Wall in the oil reservoir of a hydraulic hand tool. It keeps a soft rubber air bag off the turning pump but lets oil through.

- Datum: x = 0 on the rear face of the pump's three arms, on the shaft's axis. Angles run clockwise from the top, seen from the rear.
- Arms: M4 threads at radius 30.5 mm, at 8, 128 and 248°.
- Counterweight: sweeps a radius of 13 mm, up to x = 5.
- Bag: begins at x = 8.
- Fixed tube round the shaft: 17.9 mm outside, coming from the rear to x = 6.
- Passing through: M5 screws at radius 31 mm, at 92, 212 and 332°; a relief valve 15 mm across corners at radius 23 mm, 170°.
- Case bore round it: 76 mm.
- Flow: 37 cm³ each way per stroke, about 10 cm³/s on the working stroke.
- Oil up to 70 °C; 3,000 a year.

Only 3 mm lie between counterweight and bag. A 1.5 mm wall at x = 6 leaves 1 mm to the weight and 0.5 mm to the bag. I mould it in PA6-GF30, so that wall and spacers are one piece.

Three hollow legs, 6 mm long, stand on the pump's arms. The screws sit at the bottom of the legs, and their heads end 2.9 mm below the rear face, where the bag can't rub on them.

Eighteen holes of 3 mm give 127 mm². At 10 cm³/s the oil passes at about 80 mm/s, so the wall hardly holds it back, while each hole is small against the bag.

The centre hole is 18.8 mm, 0.4 mm clear of the tube all round. The tie screws get 6.6 mm holes and the relief valve 16 mm.

The rim, 75.4 mm across, stands 0.3 mm off the case. A flat on it widens that to 1 mm, where the gate leaves its stub.

CAD program (OpenSCAD, mm):

```openscad
// Partition. Perforated wall that keeps the bladder from the pump and its counterweight. Origin on the axis at the wall's front face, 6 mm behind the rear face of the pump's arms

$fn = 96;
eps = 0.01;

X_PUMP = 319;
PUMP_D = 76;
BASE_L = 8;
ARM_L = 18;
ARM_ANGLES = [110, 230, 350];
X_BASE = X_PUMP + BASE_L;
X_ARM = X_PUMP + BASE_L + ARM_L;
ROLLER_W = 13;
TIE_R = 31;
TIE_ANGLES = [for (a = ARM_ANGLES) a - 18];
RELIEF_R = 23;
RELIEF_ANGLE = 170;
RELIEF_FLATS = 13;
X_ROLLER = X_BASE + 1;
CAM_L = ROLLER_W + 0.4;
WEIGHT_L = 8.6;
SHAFT_GUARD_D = 18;
PARTITION_D = PUMP_D - 0.6;
PARTITION_T = 1.5;
PARTITION_LEG_D = 11.6;
PARTITION_ANGLES = [for (a = ARM_ANGLES) a + 18];
X_PARTITION = X_ROLLER + CAM_L + WEIGHT_L + 1;
PARTITION_SCREW_R = 30.5;
PARTITION_FLAT = 37;
OIL_HOLE_D = 3;
OIL_HOLE_RINGS = [19, 26.5, 34];
OIL_HOLE_ANGLES = [for (a = [50, 290], k = [-1:1]) a + k * 16];
ROOT_R = 0.6;
CLEARANCE_4 = 4.5;
CLEARANCE_6 = 6.6;

leg = X_PARTITION - X_ARM;

// y and z at an angle from the top toward +y.
function polar(r, angle) = [r * sin(angle), r * cos(angle)];

// A flat-bottomed pocket, open at z = 0; it narrows downward by the draft.
module pocket(d, depth, draft = 0) {
    translate([0, 0, -depth])
        cylinder(h = depth, r1 = d / 2 - depth * tan(draft), r2 = d / 2);
    translate([0, 0, -eps])
        cylinder(h = 2 * eps, d = d);
}

// A moulded boss that stands downward, with 1 degree of draft and a rounded root.
module pillar(d, length) {
    draft = 1;
    foot = d / 2 + ROOT_R + 0.1;
    tip = d / 2 - length * tan(draft);
    root_x = d / 2 + ROOT_R * tan((90 - draft) / 2);
    steps = 12;
    mirror([0, 0, 1])
        rotate_extrude()
            polygon(concat(
                [[0, -1], [foot, -1], [foot, 0]],
                [for (i = [0:steps])
                    let (a = 270 - (90 - draft) * i / steps)
                    [root_x + ROOT_R * cos(a), ROOT_R + ROOT_R * sin(a)]],
                [[tip, length], [0, length]]
            ));
}

module holes(d, places) {
    for (p = places) translate(p) circle(d = d);
}

module wall() {
    linear_extrude(PARTITION_T)
        difference() {
            circle(d = PARTITION_D, $fn = 180);
            circle(SHAFT_GUARD_D / 2 + 0.4);
            // a flat leaves room for the gate's vestige
            translate([PARTITION_FLAT, -PARTITION_D / 2])
                square(PARTITION_D);
            holes(CLEARANCE_6, [for (a = TIE_ANGLES) polar(TIE_R, a)]);
            holes(RELIEF_FLATS + 3, [polar(RELIEF_R, RELIEF_ANGLE)]);
            holes(OIL_HOLE_D, [for (r = OIL_HOLE_RINGS, a = OIL_HOLE_ANGLES) polar(r, a)]);
        }
}

module at_screws() {
    for (a = PARTITION_ANGLES)
        translate(polar(PARTITION_SCREW_R, a)) children();
}

// Drawn flat in y and z, with its thickness along x
rotate([90, 0, 90])
    difference() {
        union() {
            wall();
            // Three hollow legs stand on the pump's arms, and sink the screws' heads
            at_screws() pillar(PARTITION_LEG_D, leg);
        }
        at_screws() {
            translate([0, 0, PARTITION_T])
                pocket(PARTITION_LEG_D - 2 * PARTITION_T, leg, 1);
            pocket(CLEARANCE_4, leg + eps);
        }
    }
```
